I need the carrier for a two-blade folding propeller on the drone. Datum: the motor's top face on the rotor axis, z up, blades along x.

The motor offers a 36 mm flat, M3 threads at (±6, ±13) and a shaft head 12.9 mm across and 2 mm high. The blades pivot at x = ±22 on hardened sleeves with a 6.03 mm press seat and an 8.5 × 1.2 mm head below. Blade roots are 6.5 mm thick and 20 mm wide, with a 10 mm radius at the inner end and a small moulding stub there. Each runs between 0.5 mm washers with 0.3 mm of play, over a 12 mm wave spring 2 mm high. A cap 20 mm wide, held by an M4 screw on the axis, supports the sleeves' upper ends.

Blades swing 90 degrees each way and must stop there. Each pulls 1.7 kN at peak. The balanced propeller must come off whole. 480 a year.

The blade pull goes through thin metal round the pivots, so I mill the hub from 7075-T6 and anodise it. Between the spring's recess above and the sleeve head's below, 2.1 mm is left. The cap takes a little over half of the pull, so the bearing stress there stays below 860/(6 × 2.1) = 68 MPa.

The base is 5 mm thick: a 64 by 20 mm bar over the pivots, widened to 36 mm round in the middle. The M3 screws stand in that round part, beside the cap, so the propeller comes off without being opened. A 13 mm recess below drops over the shaft head and centres the hub.

A block in the middle, 7.8 mm high, carries the cap. That height is root, two washers and play. Its corners stop the blades just past 90 degrees. Its ends are hollowed to 10.8 mm radius about the pivots, which leaves 0.8 mm for the moulding stub.

The part in build123d (millimetres):

```python
"""Hub. Its screws stand beside the cap, so that the propeller comes off whole."""

from build123d import *

CLEAR = {2: 2.4, 3: 3.4, 4: 4.5, 6: 6.6}
LARGE_R = 5.2
SHAFT_HEAD_D = 13
PIVOT_X, HUB_W, HUB_D, HUB_T, HUB_SCREW = 22, 20, 36, 5, (6, 13)
BLOCK_L, BLOCK_W = 23.6, 17
GATE_ROOM = 0.8  # between the block and the end of a blade's root, where its gate was cut off
ROOT_R = 10
ROOT_T = 6.5
PIVOT_D = 6
PIVOT_HEAD = (8.5, 1.2)
HUB_RECESS = 2.3
BLADE_WASHER = (6.2, 19, 0.5)
BLADE_PLAY = 0.3
BLADE_SPRING = (9, 12, 2)  # a wave spring at its fitted height, sunk in the hub
SPRING_SEAT = (BLADE_SPRING[1] + 0.4, BLADE_SPRING[2] - BLADE_PLAY)
HUB_GAP = BLADE_PLAY + 2 * BLADE_WASHER[2] + ROOT_T
DOWN = (Align.CENTER, Align.CENTER, Align.MAX)
Z = (0, 0, 1)


def corners(x, y):
    return [(x, y), (-x, y), (-x, -y), (x, -y)]


def drilled(d, depth):
    Cylinder(d / 2, depth, align=DOWN, mode=Mode.SUBTRACT)


def blended(shape, radius):
    """The outline with its inside corners rounded."""
    wide = shape.face().outer_wire().offset_2d(radius, kind=Kind.INTERSECTION)
    return Face(wide.offset_2d(-radius, kind=Kind.ARC))


HUB_SCREWS = corners(*HUB_SCREW)
PIVOTS = [(side * PIVOT_X, 0) for side in (1, -1)]


def hub_outline():
    with BuildSketch() as outline:
        SlotCenterToCenter(2 * PIVOT_X, HUB_W)
        Circle(HUB_D / 2)
    return blended(outline.sketch, LARGE_R)


def block_outline():
    """Its ends are hollowed for the blades' gates, and its corners stop the blades."""
    with BuildSketch() as outline:
        Rectangle(BLOCK_L, BLOCK_W)
        with Locations(*PIVOTS):
            Circle(ROOT_R + GATE_ROOM, mode=Mode.SUBTRACT)
    return outline.sketch


PIVOT_SEAT_D = PIVOT_HEAD[0] + 0.5

with BuildPart() as hub:
    extrude(hub_outline(), HUB_T, dir=(0, 0, 1))
    extrude(block_outline(), HUB_T + HUB_GAP, dir=Z)  # carries the cap
    with Locations((0, 0, HUB_T + HUB_GAP)):
        drilled(4, HUB_T + HUB_GAP)
    with Locations((0, 0, HUB_T)):
        with Locations(*HUB_SCREWS):
            drilled(CLEAR[3], HUB_T)
        with Locations(*PIVOTS):
            drilled(*SPRING_SEAT)
            drilled(PIVOT_D, HUB_T)
    with Locations(Plane.XY.reverse()):
        drilled(SHAFT_HEAD_D, HUB_RECESS)
        with Locations(*PIVOTS):
            drilled(PIVOT_SEAT_D, PIVOT_HEAD[1])

result = hub.part
```
